A drone's battery stands in a sheet-metal holder behind a hinged door. This part carries the spring plunger that locks the door's free edge. 240 a year.

- Datum: x outward, y across the door, z up from the door's middle, mm.
- The door's inner face is at x = 120 and its free edge at y = −157. It takes 4 mm rivets at y = −150, z = ±62.
- The holder's fixed side wall has its outer face at y = −135, with a 6.6 mm lock hole at x = 105, z = 0.
- The plunger is pressed into an 8.3 mm hole in 2 mm sheet; its 6 mm pin moves 5 mm along y.
- The door opens by 93° about an upright axis at (116.5, 138.5), and the part swings with it.
- If the machine lies on its side, the lock holds half the battery's weight, 70 N.
- Fertiliser and daily washing.

The plunger's hole wants 2 mm sheet, and the two faces to be joined stand at right angles. One bent angle does both, laser cut from 5052-H32, which folds to a 2 mm inside radius without cracking.

One leg, 21.5 mm wide, lies flat on the door and ends at its edge. The other reaches 24 mm inward beside the holder's wall, 0.5 mm clear of it. As the door opens, that leg moves away from the wall, so the small gap is enough, and the pin needs little reach.

The angle is 150 mm tall, which takes in both rivets at z = ±62 and spreads the load. The 70 N act on the pin in the middle of the holder's 2 mm wall, 16 mm from the rivets, so the leg on the door sees about 1.1 N m at the rivets; over the height left beside their holes that is roughly 12 MPa.

The plunger's seat is drilled to size for its press fit. Tumbling and anodising finish the part.

The model, in CadQuery:

```python
"""Door keeper. An angle behind the door's free edge, which carries the plunger."""

import cadquery as cq

SHEET_T, SHEET_R = 2, 2
HOLDER_FRONT = 120
HOLDER_SIDE = 133
HOLDER_RIVET_Z = 62
RIVET_HOLE = 4.1
DOOR_HALF = 157
DOOR_RIVET_Y = 150
HINGE_L = 150
KEEPER_LEG = 24
KEEPER_PLAY = 0.5
LOCK_X = 105
LOCK_SHANK = 8.3

WALL_FACE = HOLDER_SIDE + SHEET_T
KEEPER_Y = -WALL_FACE - KEEPER_PLAY

# The centre of the bend
BEND_X = HOLDER_FRONT - SHEET_T - SHEET_R
BEND_Y = KEEPER_Y - SHEET_T - SHEET_R

keeper = (
    cq.Workplane("XY")
    .workplane(offset=-HINGE_L / 2)
    .moveTo(HOLDER_FRONT, -DOOR_HALF)
    .lineTo(HOLDER_FRONT, BEND_Y)
    .tangentArcPoint((BEND_X, KEEPER_Y), relative=False)
    .lineTo(HOLDER_FRONT - KEEPER_LEG, KEEPER_Y)
    .lineTo(HOLDER_FRONT - KEEPER_LEG, KEEPER_Y - SHEET_T)
    .lineTo(BEND_X, KEEPER_Y - SHEET_T)
    .tangentArcPoint((HOLDER_FRONT - SHEET_T, BEND_Y), relative=False)
    .lineTo(HOLDER_FRONT - SHEET_T, -DOOR_HALF)
    .close()
    .extrude(HINGE_L)
)

rivet_holes = (
    cq.Workplane("YZ", origin=(LOCK_X, 0, 0))
    .pushPoints([(-DOOR_RIVET_Y, -HOLDER_RIVET_Z), (-DOOR_RIVET_Y, HOLDER_RIVET_Z)])
    .circle(RIVET_HOLE / 2)
    .extrude(HOLDER_FRONT - LOCK_X)
)
lock_hole = (
    cq.Workplane("XZ")
    .center(LOCK_X, 0)
    .circle(LOCK_SHANK / 2)
    .extrude(DOOR_HALF)
)

result = keeper.cut(rivet_holes).cut(lock_hole)
```
